This closes one end of a bearing bore in a gear reducer's casing, keeps splash oil in and holds the bearing's outer ring endways against about 8 kN. The bore is 90 H7, and the ring's back lies 11.5 mm inside the casing's face. A shim, nominally 1 mm thick, goes on that face, and 0.06 mm of play should remain at the ring. The shaft ends 11 mm inside the face. The casing has six M10 threads on a 108 mm circle, at 30, 76, 150, 210, 270 and 330° from the line to the next shaft. On that line the next cover begins 62 mm from the axis. On the opposite side a channel brings oil into the bore, and it must get behind the ring. Fitters must be able to draw the cover off. 400 a year.

A flanged cap with a hollow spigot suits a sand casting in grey iron, turned where it seats. The spigot is 89.94 mm across and 12.44 mm long, which reaches the ring through the shim and leaves the 0.06 mm. Its wall is 7 mm, and 4.8 mm under the O-ring groove, where 8 kN makes only about 7 MPa. The groove is 2.35 mm deep for a 3 mm cord, a squeeze of 21 %.

The flange is 134 mm across and 10 mm thick, with a flat at 61 mm that leaves 1 mm to the next cover. A crown 8 mm high lets the room inside be hollowed by as much, with 10 mm of roof left. A slot 16 mm wide and 2.5 mm deep across the spigot's end lets the oil in behind the ring. Two 8 mm tapped holes take the screws that draw the cover.

The model, in build123d:

```python
"""Input cover."""

import math
from collections import namedtuple
from build123d import *

Y_IN = 0
Screw = namedtuple("Screw", "pitch flats head hole washer_d washer_t")
METRIC = {6: Screw(1, 10, 4, 6.6, 11.8, 1.6), 8: Screw(1.25, 13, 5.3, 9, 14.8, 2), 10: Screw(1.5, 16, 6.4, 11, 18.1, 2.2),
          12: Screw(1.75, 18, 7.5, 13.5, 21.1, 2.5), 14: Screw(2, 21, 8.8, 15.5, 24.1, 3)}
FACE = 120
BLEND_R = 3
SIGHT_D = 14
SIGHT_DROP = 42
Bearing = namedtuple("Bearing", "name bore od width cone cup")
BEARING_IN = Bearing(33210, 50, 90, 32, 32, 24.5)  # 114 kN
CUP_X = 108.5  # the cups' backs
END_PLAY = 0.12
Cover = namedtuple("Cover", "y bearing od circle screw crown crown_h flat")
COVER_IN = Cover(Y_IN, BEARING_IN, 134, 108, 10, 86, 8, 61)
COVER_T, CROWN_SLOPE = 10, 0.5
SHIM_T = 1
SCREW_ANGLES = (76, 30, 330, 270, 210, 150)  # the top screw stands out of step with the others
PULLER_ANGLES, PULLER_D = (50, 238), 8  # tapped holes for drawing the cover
SPIGOT_L = FACE + SHIM_T - CUP_X - END_PLAY / 2
SPIGOT_WALL, SPIGOT_PLAY = 7, 0.06
OIL_SLOT_W, OIL_SLOT_DEPTH = 16, 2.5  # across the input covers' spigots, where the gutter ends
GROOVE_W = 4
GROOVE_DEPTH = 2.35
GROOVE_Z = -6
SEAL_Z, SEAL_LEDGE, SEAL_LEAD = 16, 3, 0.7  # the seals go in from outside: their air side, the ledge that they sit on, their lead-in
CHAMFER = 1


def polar(r, angle):
    return r * math.cos(math.radians(angle)), r * math.sin(math.radians(angle))


def on_circle(c, angles=SCREW_ANGLES):
    return [polar(c.circle / 2, a) for a in angles]


def cover_roof(c, seal=None):
    """The roof of the room inside a cover's spigot, as (radius, z) from its rim inward."""
    rim, crown = c.bearing.od / 2 - SPIGOT_WALL - 1, c.crown / 2
    if seal:
        return [(rim, 0), (0, 0)]
    if rim > crown:  # the room is wider than the crown, so its roof steps down under the flange
        return [(rim, 0), (crown - c.crown_h, 0), (crown - 2 * c.crown_h, c.crown_h), (0, c.crown_h)]
    return [(rim, c.crown_h), (0, c.crown_h)]


def seal_seat(c, seal):
    """From the crown inward, as (radius, z): lead-in, seat and ledge."""
    r, floor = seal.od / 2, SEAL_Z - seal.width
    return [(r + SEAL_LEAD, COVER_T + c.crown_h), (r, SEAL_Z), (r, floor), (r - SEAL_LEDGE, floor), (r - SEAL_LEDGE, -1)]


def cover_outline(c, seal=None):
    """Half a cover as (radius, z): z = 0 is the flange's seat, the spigot points down."""
    spigot, top, roof = (c.bearing.od - SPIGOT_PLAY) / 2, COVER_T + c.crown_h, cover_roof(c, seal)
    with BuildSketch(mode=Mode.PRIVATE) as outline:
        Polygon(*roof[::-1], (c.bearing.od / 2 - SPIGOT_WALL, -SPIGOT_L), (spigot, -SPIGOT_L), (spigot, 0), (c.od / 2, 0), (c.od / 2, COVER_T),
                (c.crown / 2, COVER_T), (c.crown / 2 - CROWN_SLOPE * c.crown_h, top), (0, top), align=None)
        fillet([outline.vertices().sort_by_distance(p)[0] for p in roof[:-1]], BLEND_R)
        chamfer([outline.vertices().sort_by_distance(p)[0] for p in ((spigot, -SPIGOT_L), (c.od / 2, COVER_T))], CHAMFER)
        with Locations((spigot, GROOVE_Z)):
            Rectangle(2 * GROOVE_DEPTH, GROOVE_W, mode=Mode.SUBTRACT)
        if seal:
            Polygon((0, -1), *seal_seat(c, seal)[::-1], (0, top), align=None, mode=Mode.SUBTRACT)
    return outline.sketch


c = COVER_IN
seal = None
sight = False

with BuildPart() as cover:
    revolve(Plane.XZ * cover_outline(c, seal), Axis.Z)
    with Locations(*on_circle(c)):
        Hole(METRIC[c.screw].hole / 2)
    with Locations(*on_circle(c, PULLER_ANGLES)):
        Hole(PULLER_D / 2)
    if c.flat:
        with Locations((c.flat + math.copysign(10, c.flat), 0)):
            Box(20, c.od, 4 * COVER_T, mode=Mode.SUBTRACT)
    if c == COVER_IN:
        with Locations((-c.bearing.od / 2, 0, -SPIGOT_L)):
            Box(3 * SPIGOT_WALL, OIL_SLOT_W, 2 * OIL_SLOT_DEPTH, mode=Mode.SUBTRACT)
    if sight:
        with Locations((0, -SIGHT_DROP)):
            Hole(SIGHT_D / 2)

result = cover.part
```
